Design the female contact of a blind-mating battery connector. It joins a 6 mm pin to a cable lug and is held in an insulating body.

- Current: 50 A continuous, at up to 806 V DC. Surroundings 0 to 40 °C.
- Pin: 6 mm across. Its metal enters up to 12.5 past the contact's mouth, followed by 3 of plastic tip.
- A bought louvred spring band carries the current from the pin. It is 6.9 across outside and 6.6 long.
- The body surrounds the first 18 mm behind the mouth with a tower 11.3 across at its root, which must keep at least 1 mm of plastic round the metal.
- At the far end, 35 from the mouth, a ring lug is held by an M5 screw that reaches up to 8.8 deep.
- Pushing the pin in must not shift the contact in its body.
- Quantity: 240,000 a year.

Everything here is round and on one axis, so it is a bar-turned part. C360 brass cuts cleanly at this quantity, and gold over nickel keeps the contact faces from tarnishing.

The bore is 6.2, for a loose fit on the pin, and 16.5 deep, 1 more than the longest pin needs. A groove 6.9 across and 6.6 long, set 1 behind the mouth, traps the spring band. Outside, the front is 8.5 across for 19.5, which clears the tower and leaves it about 1.4 of plastic at the root. The thinnest metal is over the band: 8.5 outside and 6.9 inside is 19 mm², or 2.6 A/mm² at 50 A.

The tail grows to 10 to give the lug a seat, and is tapped M5 for 10.2. A groove 2 wide round the tail fills with the body's plastic and holds the contact lengthwise. Against turning, a smooth tail would have only friction, and the lug's screw could twist it loose in the body. So the 8 mm of tail next to the groove carry a straight knurl, pitch 0.8 and 0.3 deep, whose crests stay at 10 across; the last 3 stay smooth for the mould to close on.

The part in FreeCAD (millimetres):

```python
"""Socket contact. Its mouth lies on z = 0, over the groove for the band."""

import FreeCAD as App
import Part
from FreeCAD import Vector

DRILL_POINT = 0.3
TAIL_D = 10
TAIL_THREAD = 5
TAIL_DRILL = 4.2
TAIL_HOLE = 11.5
TAIL_TAP = 10.2
TAIL_GROOVE = (11, 13)
TAIL_SMOOTH = 3  # the mould closes here
KNURL_TEETH = 39  # pitch 0.8
KNURL_DEPTH = 0.3
CONTACT_D, CONTACT_L, CONTACT_NOSE, SOCKET_BORE, SOCKET_DEPTH = 8.5, 35, 19.5, 6.2, 16.5
BAND_D = 6.9
BAND_L = 6.6
BAND_SET = 1


def turned(*profile):
    """A profile of (diameter, z), revolved about z."""
    points = [Vector(d / 2, 0, z) for d, z in profile]
    face = Part.Face(Part.makePolygon(points + points[:1]))
    return face.revolve(Vector(0, 0, 0), Vector(0, 0, 1), 360)


def drilled(d, depth):
    """What a twist drill takes out below z = 0."""
    return turned((0, 0), (d, 0), (d, -depth), (0, -depth - DRILL_POINT * d))


def facing(origin, normal):
    """A place whose z points along normal."""
    return App.Placement(origin, App.Rotation(Vector(0, 0, 1), normal))


def contact_tail(end, way):
    """Profile of a contact's tail, which ends at z = end; the body is moulded into its groove."""
    near, far = [end - way * at for at in TAIL_GROOVE]
    return [(TAIL_D, far), (CONTACT_D, far), (CONTACT_D, near), (TAIL_D, near), (TAIL_D, end), (0, end)]


def socket_blank():
    return turned((0, 0), (CONTACT_D, 0), (CONTACT_D, -CONTACT_NOSE), (TAIL_D, -CONTACT_NOSE), *contact_tail(-CONTACT_L, -1))


def knurled(blank, end, way):
    """The blank with a straight knurl from the tail's groove to its smooth end; the crests keep the tail's diameter."""
    start, stop = [end - way * at for at in (TAIL_SMOOTH, sum(TAIL_GROOVE) / 2)]
    root, side = TAIL_D / 2 - KNURL_DEPTH, 1.2 * KNURL_DEPTH
    points = [Vector(root, 0, start), Vector(root + side, -side, start), Vector(root + side, side, start)]
    notch = Part.Face(Part.makePolygon(points + points[:1])).extrude(Vector(0, 0, stop - start))
    turns = [App.Rotation(Vector(0, 0, 1), 360 * i / KNURL_TEETH) for i in range(KNURL_TEETH)]
    return blank.cut(Part.makeCompound([notch.transformed(App.Placement(Vector(0, 0, 0), turn).toMatrix()) for turn in turns]))


def tapped_tail(blank, end, way):
    place = facing(Vector(0, 0, end), Vector(0, 0, way)).toMatrix()
    drill = drilled(TAIL_DRILL, TAIL_HOLE)
    thread = Part.makeCylinder(TAIL_THREAD / 2, TAIL_TAP, Vector(0, 0, -TAIL_TAP))
    return blank.cut(drill.transformed(place)).cut(thread.transformed(place))


contact = tapped_tail(knurled(socket_blank(), -CONTACT_L, -1), -CONTACT_L, -1)
contact = contact.cut(drilled(SOCKET_BORE, SOCKET_DEPTH))
contact = contact.cut(Part.makeCylinder(BAND_D / 2, BAND_L, Vector(0, 0, -BAND_SET - BAND_L)))

result = contact
Part.show(result)
```
